A folding drone arm is locked by this hand-turned part, which pulls the arm's socket against a fixed nose. Positions run along the arm from their joint face, outward positive. The nose has an M64 x 3 thread from -22 to 0 mm, a 60 mm neck behind it and a block at -34 mm. The socket is 59.4 mm across up to 38 mm, then 55 mm, and carries an O-ring of 60 mm outside diameter at 31 mm. A spring leaf on the block, with a 4 mm wide tip, presses inward at 35 mm radius as far as -29 mm, where its finger tab bends outward at 45° on an inner radius of 2 mm, and must stop the part from loosening. Peak thrust bends the joint with 654 N m. To fold, the part is drawn back 36 mm and must stay there; with the arm up, its mouth slides over horns that fill a 63.3 mm circle, 8 to 9 mm deep. Dust and spray reach it; 480 a year.

It is a union nut, turned from 7075 tube with thread, bores and shoulder in one chucking so that they run true. Hard anodising resists wear on the thread.

The thread runs from -19 to -3 mm, and six turns free it from the nose. A shoulder at 38 mm bears on the end of the socket's collar and pulls it in. The outside is 75 mm. Between thread and shoulder the thinnest wall is 3 mm, at a 69 mm recess; if the sleeve alone carried the moment there, it would see 654,000 / 11,750 = 56 MPa.

At home, a 59.5 mm bore squeezes the O-ring and stops rattle. The recess clears the ring as the sleeve slides. But this ring can't hold the sleeve at 36 mm: it then lies at 31 - 36 = -5 mm in the sleeve, loose inside the thread. The sleeve could slip 10 mm until the short land at 5 mm met the ring, and its mouth, 6 mm past the joint face, would strike the nose as the arm comes down.

So the sleeve has an O-ring of its own, 60 x 3, in a groove from 1.5 to 5 mm. It slides on the collar, squeezed by 3 - (64.5 - 59.4) / 2 = 0.45 mm, and drops behind the collar's end when the sleeve is drawn back 36 mm. To slip home, the sleeve must squeeze it again. At roughly 1 N per mm, the ring presses on the collar's 187 mm girth with 187 N; greased, with a friction of 0.1, that alone holds 19 N, and the sleeve weighs 3 N. Where the two rings cross, their 5 mm of cord has 4.25 mm of room: a squeeze of 15%, as the new ring has anyway. The collar's end must be deburred, or it would cut the ring. The ring still wears there, and is changed when its grip fades.

The mouth is bored to 64.5 mm for the horns. Twenty ratchet gaps are milled round it, each with a 22° ramp for tightening and a steep flank against loosening. They are 7 mm long, which clears the leaf's tab: at 6 mm it would rest on their end and hold the leaf about 0.5 mm off the floor. One tooth is 0.15 mm of draw.

The model, in build123d:

```python
"""Lock sleeve. A union nut: it screws onto the seat's nose, and its shoulder clamps the socket's face against it. Its axis is z. Finely knurled"""

import math
from build123d import *

LEAD_IN = 0.5
LOCK_D = 64
SOCKET_D = 55
JOINT_D = 59.4
JOINT_PLAY = 0.1
COLLAR_W = 38
SLEEVE_D = 75
SLEEVE_FROM = -32
SLEEVE_STEP = 43
SLEEVE_TO = 56
SLEEVE_TAIL_D = 66
SLEEVE_BEVEL = 3
SLEEVE_THREAD = (-19, -3)
SLEEVE_MOUTH = LOCK_D + 0.5
SLEEVE_LAND_X = 5

# Between lip and land lies an O-ring 60 x 3: it drops behind the collar's end and holds the sleeve drawn back
SLEEVE_LIP = (0.5, 1.5)
SLEEVE_LIP_D = 61
SLEEVE_RECESS = (10, 27)
SLEEVE_RECESS_D = 69
RATCHET_TEETH = 20
RATCHET_R = 35
RATCHET_L = 7  # clears the bend of the catch's tab
RATCHET_RAMP = 22
RATCHET_CORNER = 1.1
CATCH_TIP_W = 4


def tan(angle):
    return math.tan(math.radians(angle))


def outline(points, plane=Plane.XY, radius=0):
    with BuildSketch(plane) as flat:
        with BuildLine():
            Polyline(*points, close=True)
        make_face()
        if radius:
            fillet(flat.vertices(), radius)
    return flat.sketch


def half_section(points):
    """For a turned piece: (radius, height) round one half of its section."""
    return outline(points, Plane.XZ)


SLEEVE_OUT = [(SLEEVE_D / 2 - 1, SLEEVE_FROM), (SLEEVE_D / 2, SLEEVE_FROM + 1), (SLEEVE_D / 2, SLEEVE_STEP - SLEEVE_BEVEL),
              (SLEEVE_D / 2 - SLEEVE_BEVEL, SLEEVE_STEP),
              (SLEEVE_TAIL_D / 2, SLEEVE_STEP), (SLEEVE_TAIL_D / 2, SLEEVE_TO - 1), (SLEEVE_TAIL_D / 2 - 1, SLEEVE_TO)]
SLEEVE_BORE = JOINT_D + JOINT_PLAY
TAIL_BORE = SOCKET_D + JOINT_PLAY
SLEEVE_IN = [(TAIL_BORE / 2, SLEEVE_TO), (TAIL_BORE / 2, COLLAR_W + 0.4), (TAIL_BORE / 2 + 0.4, COLLAR_W), (SLEEVE_BORE / 2, COLLAR_W),
             (SLEEVE_BORE / 2, SLEEVE_RECESS[1] + 1), (SLEEVE_BORE / 2 + LEAD_IN, SLEEVE_RECESS[1]), (SLEEVE_RECESS_D / 2, SLEEVE_RECESS[1]),
             (SLEEVE_RECESS_D / 2, SLEEVE_RECESS[0]), (SLEEVE_BORE / 2 + LEAD_IN, SLEEVE_RECESS[0]), (SLEEVE_BORE / 2, SLEEVE_RECESS[0] - 1),
             (SLEEVE_BORE / 2, SLEEVE_LAND_X + 1), (SLEEVE_BORE / 2 + LEAD_IN, SLEEVE_LAND_X), (SLEEVE_MOUTH / 2, SLEEVE_LAND_X),
             (SLEEVE_MOUTH / 2, SLEEVE_LIP[1]), (SLEEVE_LIP_D / 2, SLEEVE_LIP[1]), (SLEEVE_LIP_D / 2, SLEEVE_LIP[0]), (SLEEVE_MOUTH / 2, SLEEVE_LIP[0]),
             (SLEEVE_MOUTH / 2, SLEEVE_THREAD[1]), (LOCK_D / 2, SLEEVE_THREAD[1]), (LOCK_D / 2, SLEEVE_THREAD[0]),
             (SLEEVE_MOUTH / 2, SLEEVE_THREAD[0] - 0.25), (SLEEVE_MOUTH / 2, SLEEVE_FROM + 1), (SLEEVE_MOUTH / 2 + 1, SLEEVE_FROM)]


def ratchet_gap():
    """A steep flank, a floor as wide as the catch's tip, and a ramp that lifts it while the sleeve is tightened."""
    flank, foot, out = -CATCH_TIP_W / 2 - RATCHET_CORNER, CATCH_TIP_W / 2, SLEEVE_D / 2
    return [(out, flank), (RATCHET_R, flank), (RATCHET_R, foot), (out, foot + (out - RATCHET_R) / tan(RATCHET_RAMP))]


with BuildSketch() as gap:
    add(outline(ratchet_gap()[::-1]))
    fillet(gap.vertices().sort_by_distance(ratchet_gap()[1])[0], RATCHET_CORNER)
with BuildPart() as sleeve:
    revolve(half_section(SLEEVE_OUT + SLEEVE_IN))
    with BuildSketch(Plane.XY.offset(SLEEVE_FROM)):
        with PolarLocations(0, RATCHET_TEETH):
            add(gap.sketch)
    extrude(amount=RATCHET_L, mode=Mode.SUBTRACT)

result = sleeve.part
```
